- The cap shuts a plastic nut into a turning steel sleeve and carries the sleeve's front bearing.
- Datum: end of the sleeve, z = 0, forward positive.
- Sleeve: 18.55 mm outside, 14.6 mm bore, stepping up to 22 mm at z = -9.3. Two 4 mm slots run 5 mm back from its end.
- Nut: 14.4 mm across, pushes forward on the cap with 800 N at peak.
- Bearing: 12 mm bore from z = 3.7 to 10.7. A loose washer, 20 mm across and 0.5 mm thick, lies between its flange and this part, with 0.2 mm of end float.
- A 10 mm spindle slides through the middle.
- Surrounding room: 22.8 mm diameter.
- Up to 800 rpm, greased; 5,000 a year.

The nut's pull has to cross this part into the washer. A 3 mm floor carries it, with its front shoulder at z = 3, so the specified float remains.

- It is round throughout, so C45 bar is turned from both ends and only the journal is ground, to 11.95 mm by 6 mm.
- A 10.6 mm hole clears the spindle by 0.3 mm all round.
- The skirt is 9 mm deep with an 18.5 mm bore, a 0.05 mm press on the sleeve. That gives about 56 MPa. Counting only the 3.7 mm between the slots and the lead-in, it grips 56 × π × 18.5 × 3.7 × 0.12 × 9.25 = 13 Nm, far above the bearing's drag.
- The pull drives the cap against the bearing, so the press does not have to hold the thrust.
- Outside it is 22 mm, flush with the sleeve's step and clear of the room.

The model, in FreeCAD:

```python
"""Carrier cap. Shuts the nut in and carries the front journal; z = 0 at its floor."""

import FreeCAD as App
import Part
from FreeCAD import Vector

LEAD_IN = 0.3
PLAY = 0.05
JOURNAL_D, JOURNAL_L, CARRIER_WAY = 12, 6, 10.6
SLEEVE_D = 18.5
CUP_D = 22
CUP_DEPTH = 9
CUP_FLOOR = 3


def half_section(*corners):
    """The section of a round piece, from corners (diameter, z)."""
    points = [Vector(d / 2, 0, z) for d, z in corners]
    return Part.Face(Part.makePolygon(points + points[:1]))


def round_body(*steps):
    """A solid about z through steps (diameter, z): a boss, a core, a drilled and chamfered hole."""
    ends = [(0, z) for d, z in (steps[-1], steps[0]) if d]
    return half_section(*steps, *ends).revolve(Vector(0, 0, 0), Vector(0, 0, 1), 360)


def seat(d, mouth, end, lead_in=LEAD_IN):
    """A bore from mouth to end, with its lead-in chamfer."""
    way = 1 if end > mouth else -1
    return round_body((d + 2 * lead_in, mouth), (d, mouth + way * lead_in), (d, end))


def journal(shoulder, way, stock=0):
    """Corners (diameter, z) of a journal of the nut carrier, from its end to its shoulder; stock is left for grinding."""
    d, end, lead = JOURNAL_D - PLAY + 2 * stock, shoulder + way * JOURNAL_L, LEAD_IN + stock
    return [(d - 2 * lead, end), (d, end - way * lead), (d, shoulder + way * stock)]


def carrier_cap_steps():
    return [*journal(CUP_FLOOR, 1), (CUP_D - 1, CUP_FLOOR), (CUP_D, CUP_FLOOR - 0.5), (CUP_D, -CUP_DEPTH)]


cap = round_body(*carrier_cap_steps())
cap = cap.cut(seat(SLEEVE_D, -CUP_DEPTH, 0))
cap = cap.cut(Part.makeCylinder(CARRIER_WAY / 2, CUP_FLOOR + JOURNAL_L))

result = cap
Part.show(result)
```
